- Closes the rear of a servomotor over its resolver and plugged leads; comes off for service. IP65.
- Datum: the motor's rear face, z outward.
- The face is 73 mm square with 7 mm corners, and the cover should match it.
- A spigot, 65.97 mm across and 5 mm long, stands on the face, with a 1.5 mm O-ring in a groove at z 1.5–3.5.
- Four M4 threads at ±28.5 mm both ways, 8.5 mm deep.
- Shaft end and lead loops reach z 15 and need the full width inside the spigot.
- Behind, the machine leaves about 100 mm.
- No load but knocks and spray. 300 a year.

At 300 a year I mill this from 6061 square bar in two set-ups; a casting would need a pattern and still have to be bored for the O-ring.

The bore is 66 mm, to slide over the spigot, with a 0.8 mm chamfer so that its edge does not cut the ring. It leaves 3.5 mm of wall at the flats. The screws stand in the corners, outside the O-ring, so they need no seals of their own.

The cover is 46 mm long with a 2.5 mm floor. That leaves 43.5 mm inside, well over what the leads take. The screw heads sink 8 mm into counterbores, and M4 × 45 screws then reach 45 − 38 = 7 mm into the motor's threads. The outer rim is chamfered by 0.5 mm and the counterbores by 0.3 mm, and the cover is painted on the outside only. The bore and the face toward the motor are masked, since the bore has just 0.03 mm of play on the spigot and a coat of paint would fill it.

The part in build123d (millimetres):

```python
"""Rear cover."""

from build123d import *

BREAK, LEAD_IN, SEAL_LEAD_IN = 0.3, 0.5, 0.8
CLEARANCE = {3: 3.4, 4: 4.5, 5: 5.5, 6: 6.6, 8: 9}
COUNTERBORE = {3: 6, 4: 7.5, 5: 9.5}
MOTOR_SIDE, MOTOR_CORNER = 73, 7
SHIELD_END_X = 299
MOTOR_END_X = 345
COVER_BORE = 66
COVER_FLOOR = 2.5
COVER_SCREW_SPAN = 57
COVER_SCREW_SINK = 8
UP = (Align.CENTER, Align.CENTER, Align.MIN)


def four_corners(x_span, y_span, x=0, y=0):
    return [(x + i * x_span / 2, y + j * y_span / 2) for i, j in ((1, 1), (-1, 1), (-1, -1), (1, -1))]


COVER_HOLES = four_corners(COVER_SCREW_SPAN, COVER_SCREW_SPAN)


def circle_at(part, diameter, z):
    """The round edge nearest to that diameter and height."""
    return part.edges().filter_by(GeomType.CIRCLE).sort_by(lambda edge: abs(2 * edge.radius - diameter) + abs(edge.arc_center.Z - z))[0]


def cut_square(side, corner):
    """The corners of a square whose corners are cut at 45 degrees."""
    a, b = side / 2, side / 2 - corner
    return [(a, -b), (a, b), (b, a), (-b, a), (-a, b), (-a, -b), (-b, -a), (b, -a)]


def on_rear(holes, z):
    return [Location((x, y, z)) for x, y in holes]


COVER_LENGTH = MOTOR_END_X - SHIELD_END_X

with BuildPart() as cover:
    with BuildSketch():
        Polygon(*cut_square(MOTOR_SIDE, MOTOR_CORNER), align=None)
    extrude(amount=COVER_LENGTH)
    chamfer(cover.edges().group_by(Axis.Z)[-1], LEAD_IN)
    Cylinder(COVER_BORE / 2, COVER_LENGTH - COVER_FLOOR, align=UP, mode=Mode.SUBTRACT)
    chamfer(circle_at(cover, COVER_BORE, 0), SEAL_LEAD_IN)
    with Locations(*on_rear(COVER_HOLES, COVER_LENGTH)):
        CounterBoreHole(CLEARANCE[4] / 2, COUNTERBORE[4] / 2, COVER_SCREW_SINK)
    chamfer(cover.edges().filter_by(GeomType.CIRCLE).group_by(Axis.Z)[-1], BREAK)

result = cover.part
```
